The rocker locks a pluggable module into its cage. Datum: x rearwards from the cage stop, z up from the underside.

It turns on a 1 mm pin at x -1.25, z -0.35, held in ribs at y ±2.2 to 3.2. Its latch post must fit 2.65 x 2.6, stand 0.40 to 0.75 below z 0 and lock 2.45 to 2.65 behind the stop, against 90 N. To release, a 0.9 mm wire cam, bottom at z -0.565 and x -5.96, swings down between y ±2.3 and turns the rocker by 12.5 degrees; the post must then be above z 0.

A leaf spring presses the rear arm down near x 1, z 1.15. Fibre plugs limit the arm to z 2.0 when lifted. The sleeve's slot is 3.6 wide, up to x 5.3. The handle's wire, its back at x -4.45, lies in claws at y ±4.2 to 5.35; close them behind it. The nose's underside is at z 0.75. We build 300,000 a year.

With paddle, hub, wings and post in one small solid, this is a zinc die casting, nickel plated, with only the pin's hole drilled, at 1.05 mm.

The post locks at x 2.6 and is 0.65 high. Its middle is almost level with the pin, so a pull hardly turns the rocker. The tail is 3 mm wide and 1.15 thick; the load passes 0.9 mm below its middle, which gives 122 MPa of bending plus 26 of tension, against a yield near 220. The post's rear is a ramp that rides over the cage's tongue.

At 12.5 degrees the post's lowest edge is 0.2 mm above z 0. The tail's top slopes down to the rear above the post; left square, its end would rise to about z 2.5 and hit the plugs.

The paddle is notched to pass the ribs. Two wings stand 0.05 mm behind the handle's wire and shut the claws. Their tops rest on the nose, which sets the latched position.

The part in FreeCAD (millimetres):

```python
"""Latch rocker."""

import FreeCAD as App
import Part
from FreeCAD import Vector
from math import radians, sqrt, tan

LATCH_X, LATCH_L, LATCH_W, LATCH_H = 2.6, 2.4, 2.6, 0.65  # latch post
PLAY, CLEAR = 0.05, 0.2  # a side of a guide, and between pieces that pass
NOSE_LOW = 0.75
HOOK_LOW = -1.45
CLAW_Y = 4.2
RIB_W = 1  # ribs that carry the rocker's pin and stop the bail's cam
CHANNEL_Y = 2.2
PIVOT_X, PIVOT_Z = -1.25, -0.35  # level with the post, so that a pull doesn't open the latch
PIN_D = 1
ROCKER_LIMIT = 14
PADDLE_X, PADDLE_TOP, PADDLE_EDGE = -6.4, -0.6, 0.6
WING_X, WING_END, WING_Y = -4.4, -3.3, 5.3  # wings shut the claws behind the bail, and rest on the nose
HUB_X, HUB_R = -3.9, PIVOT_Z - HOOK_LOW
TAIL_W, TAIL_T, TAIL_END, TAIL_LEAD = 3, 1.15, LATCH_X + LATCH_L, 0.15


def make_polygon_prism(points, direction):
    return Part.Face(Part.makePolygon(points + points[:1])).extrude(direction)


def make_rounded_prism(points, radius, direction):
    """Prism whose last point joins the first by a quarter round, at the lower +x corner."""
    start, end = points[-1], points[0]
    middle = Vector(start.x + radius / sqrt(2), start.y, end.z - radius / sqrt(2))
    arc = Part.Arc(start, middle, end).toShape()
    return Part.Face(Part.Wire(Part.makePolygon(points).Edges + [arc])).extrude(direction)


def make_rocker_casting():
    gap, back = 2 * PLAY, PIVOT_X + HUB_R
    # Paddle that the bail's cam presses, notched for the body's ribs
    paddle_y = CLAW_Y - gap
    paddle = make_polygon_prism(
        [
            Vector(PADDLE_X, 0, PADDLE_TOP),
            Vector(PADDLE_X, 0, PADDLE_TOP - PADDLE_EDGE),
            Vector(WING_X, 0, HOOK_LOW),
            Vector(WING_END, 0, HOOK_LOW),
            Vector(WING_END, 0, PADDLE_TOP),
        ],
        Vector(0, paddle_y, 0),
    )
    corner = [
        edge for edge in paddle.Edges
        if all(abs(v.X - PADDLE_X) < 1e-6 and abs(v.Y - paddle_y) < 1e-6 for v in edge.Vertexes)
    ]
    paddle = paddle.makeFillet(0.8, corner)
    notch = Part.makeBox(
        -WING_X, RIB_W + 2 * gap, -HOOK_LOW, Vector(WING_X, CHANNEL_Y - gap, HOOK_LOW)
    )
    # Wing behind the bail's claw
    wing_r = 0.5
    wing = make_rounded_prism(
        [
            Vector(WING_END, paddle_y, HOOK_LOW + wing_r),
            Vector(WING_END, paddle_y, NOSE_LOW),
            Vector(WING_X + CLEAR, paddle_y, NOSE_LOW),
            Vector(WING_X, paddle_y, 0),
            Vector(WING_X, paddle_y, HOOK_LOW),
            Vector(WING_END - wing_r, paddle_y, HOOK_LOW),
        ],
        wing_r,
        Vector(0, WING_Y - paddle_y, 0),
    )
    # Hub between the ribs
    hub = make_rounded_prism(
        [
            Vector(back, 0, PIVOT_Z),
            Vector(back, 0, NOSE_LOW),
            Vector(PIVOT_X - PIN_D / 2, 0, NOSE_LOW),
            Vector(HUB_X, 0, PADDLE_TOP),
            Vector(HUB_X, 0, HOOK_LOW),
            Vector(PIVOT_X, 0, HOOK_LOW),
        ],
        HUB_R,
        Vector(0, CHANNEL_Y - gap, 0),
    )
    # Tail; its back slopes so that it stays under the plugs when it is lifted
    tail = make_polygon_prism(
        [
            Vector(back, 0, 0),
            Vector(TAIL_END - 4 * TAIL_LEAD, 0, 0),
            Vector(TAIL_END, 0, TAIL_LEAD),
            Vector(TAIL_END, 0, TAIL_T - LATCH_L * tan(radians(ROCKER_LIMIT))),
            Vector(LATCH_X, 0, TAIL_T),
            Vector(back - CLEAR, 0, TAIL_T),
            Vector(PIVOT_X, 0, NOSE_LOW),
        ],
        Vector(0, TAIL_W / 2, 0),
    )
    tail_corner = make_polygon_prism(
        [
            Vector(TAIL_END - TAIL_W / 3, TAIL_W / 2, 0),
            Vector(TAIL_END, TAIL_W / 6, 0),
            Vector(TAIL_END, TAIL_W / 2, 0),
        ],
        Vector(0, 0, TAIL_T),
    )
    # Ramped latch post of SFF-8432
    post = make_polygon_prism(
        [
            Vector(LATCH_X, 0, TAIL_LEAD),
            Vector(TAIL_END, 0, TAIL_LEAD),
            Vector(TAIL_END, 0.3, TAIL_LEAD),
            Vector(LATCH_X, LATCH_W / 2, TAIL_LEAD),
        ],
        Vector(0, 0, -LATCH_H - TAIL_LEAD),
    )
    ramp = make_polygon_prism(
        [
            Vector(LATCH_X + LATCH_L / 3, 0, -LATCH_H),
            Vector(TAIL_END, 0, -LATCH_H),
            Vector(TAIL_END, 0, TAIL_LEAD),
        ],
        Vector(0, LATCH_W, 0),
    )
    half = paddle.cut(notch).multiFuse([wing, hub, tail.cut(tail_corner), post.cut(ramp)])
    return half.fuse(half.mirror(Vector(0, 0, 0), Vector(0, 1, 0))).removeSplitter()


pin_hole = Part.makeCylinder(
    (PIN_D + PLAY) / 2, 2 * WING_Y, Vector(PIVOT_X, -WING_Y, PIVOT_Z), Vector(0, 1, 0)
)

result = make_rocker_casting().cut(pin_hole)
Part.show(result)
```
